This is the base of a bench stand that holds a drone by its arms while it is serviced.

- It carries four upright sockets, centred 208 mm from the middle, at 22.5° either side of the board's short axis, at both ends of that axis.
- Each socket has four pilot holes in its underside for 3 mm wood screws, 24 mm deep. They lie 12.2 mm inward and outward of the socket's centre and 24 mm to each side.
- Drone, posts and sockets weigh 8.5 kg together, centred over the board.
- A side push of 60 N, 488 mm above the bench, must not tip the stand.
- The bench area is 800 x 700 mm, and nothing may scratch it.
- 50 a year.

Tipping sets the size. A 700 x 600 mm board of 12 mm plywood weighs about 3.4 kg, which brings the whole to 11.9 kg. Over the nearer edge it tips at 11.9 x 9.81 x 300 / 488 = 72 N, against the 60 N asked. The board's own weight does part of that work, so I cut no openings in it. It leaves 100 mm of the bench area free each way.

Film-faced plywood is routed to the outline, with 20 mm corner radii. The sixteen screw holes are 3.2 mm, so the screws pull the sockets down tight. They are countersunk from below for 6 mm heads, which keeps steel off the bench. A 35 mm screw through 12 mm of board leaves 23 mm in the socket, just short of the pilot hole's end.

The part in CadQuery (millimetres):

```python
"""Stand board."""

import math
import cadquery as cq

ARMS = 8
STEP = 360 / ARMS
POST_ARMS = (2, 3, 6, 7)
PLY = 12
STAND_L, STAND_W, STAND_CORNER = 700, 600, 20
POST_R = 208
POST_PLAY = 0.4
CHEEK_X = (PLY + POST_PLAY) / 2  # inner face
FOOT_SCREW_Y = 24
WOOD_HEAD = 6
WOOD_CLEAR = 3.2


def turned(angle, x, y):
    c, s = math.cos(math.radians(angle)), math.sin(math.radians(angle))
    return (x * c - y * s, x * s + y * c)


def corners(x, y):
    return [(x, y), (-x, y), (-x, -y), (x, -y)]


SOCKET_FEET = corners(CHEEK_X + PLY / 2, FOOT_SCREW_Y)
STAND_SCREWS = [turned(STEP * (k - 0.5), POST_R + x, y) for k in POST_ARMS for x, y in SOCKET_FEET]

board = (
    cq.Workplane("XY")
    .rect(STAND_L, STAND_W)
    .extrude(PLY)
    .edges("|Z")
    .fillet(STAND_CORNER)
    .faces("<Z")
    .workplane(origin=(0, 0, 0))
    .pushPoints(STAND_SCREWS)
    .cskHole(WOOD_CLEAR, WOOD_HEAD, 90)
)

result = board
```
